- One of two pivots on which a forklift's steer axle rocks, 3.2° each way, about a lengthwise axis.
- Datum: the outer face of the axle beam's end plate, which is 20 mm thick, of weldable steel and open to the inside of the beam.
- The pivot runs in a bronze bush of 50 mm bore, from 1 to 51 mm outside the datum. The bush's housing is fixed to the truck's frame.
- The front pivot carries the most: 17 kN of the unladen truck's rear load, taken as 34 kN over bumps.
- Both pivots must share one axis, although the beam distorts when it is welded.
- Mud, water and slow, constant rocking.
- Two a truck, 600 a year.

Welding will move the beam, so the bearing surface has to be made afterwards. I part a 55 mm bright bar of S355, which welds well, to 71 mm long. It goes through the end plate from inside and is welded there. Only then are both journals turned in one line on the finished beam.

The journal is 49.9 mm in diameter, which leaves 0.1 mm in the bush. It begins at a shoulder 0.5 mm outside the plate, so the full 55 mm stays inside the plate and the shoulder keeps clear of the bush. It ends level with the bush's outer end, with a 1 mm chamfer for entry.

At 34 kN the bush sees 34 000 / (50 × 50) = 14 MPa. The force acts 25.5 mm from the shoulder and bends the journal there with 870 N·m, about 71 MPa.

The weld needs depth. The bar ends flush with the plate's inner face and has a chamfer of 10 mm at 45° there, to be welded full. The force acts 41 mm from the middle of this weld and shears it with 34 000 × 41 / (π × 27.5² × 10) = 59 MPa, where S355 yields at about 200 MPa. With a plain 1 mm chamfer, a weld filled flush would be 1 mm deep and 45.5 mm from the force, and would see 34 000 × 45.5 / (π × 27.5² × 1) = 650 MPa.

The model, in build123d:

```python
"""Trunnion, standing on z: its inner end, flush with the end plate's inner face, is at z = 0, and the plate's outer face, the datum, at z = 20."""

import math
from build123d import *

BEAM_T = 20
TRUNNION_D = 50
TRUNNION_BAR = 55
SUPPORT_T = 50
WELD_CHAMFER = 10  # at 45 deg on the inner end, welded full


def line_through(corners, closed):
    """Edges through corners (u, v), rounded corners (u, v, radius) and middles of arcs (u, v, "arc")."""
    spots, count, stops = [Vector(c[0], c[1]) for c in corners], len(corners), []
    for k, (corner, spot) in enumerate(zip(corners, spots)):
        radius = corner[2] if len(corner) > 2 else 0
        if radius and radius != "arc":
            back, on = (spots[k - 1] - spot).normalized(), (spots[(k + 1) % count] - spot).normalized()
            half = math.radians(back.get_angle(on)) / 2
            middle = spot + (back + on).normalized() * (radius / math.sin(half) - radius)
            stops += [(spot + back * radius / math.tan(half), False), (middle, True), (spot + on * radius / math.tan(half), False)]
        else:
            stops.append((spot, radius == "arc"))
    stops += stops[:closed]
    edges = []
    for k, (spot, middle) in enumerate(stops[:-1]):
        if middle:
            edges.append(Edge.make_three_point_arc(stops[k - 1][0], spot, stops[k + 1][0]))
        elif not stops[k + 1][1] and (stops[k + 1][0] - spot).length > 1e-6:
            edges.append(Edge.make_line(spot, stops[k + 1][0]))
    return Wire(edges)


def outline(*corners):
    """A sketch in the XY plane that faces +z."""
    face = Face(line_through(corners, True))
    return face if face.normal_at().Z > 0 else -face


def turned(*corners, on=Location(), mode=Mode.ADD):
    """A body of revolution from its half section (r, z), about the z axis of a place."""
    add(on * Solid.revolve(Plane.XZ * outline(*corners), 360, Axis.Z), mode=mode)


rough = False

bar, r, shoulder, top = TRUNNION_BAR / 2, (TRUNNION_D - 0.1) / 2, BEAM_T + 0.5, BEAM_T + 1 + SUPPORT_T
journal = [(bar, top - 1 - bar + r)] if rough else [(bar, shoulder), (r, shoulder), (r, top - 1)]
with BuildPart() as stub:
    turned((0, 0), (bar - WELD_CHAMFER, 0), (bar, WELD_CHAMFER), *journal, (r - 1, top), (0, top))

result = stub.part
```
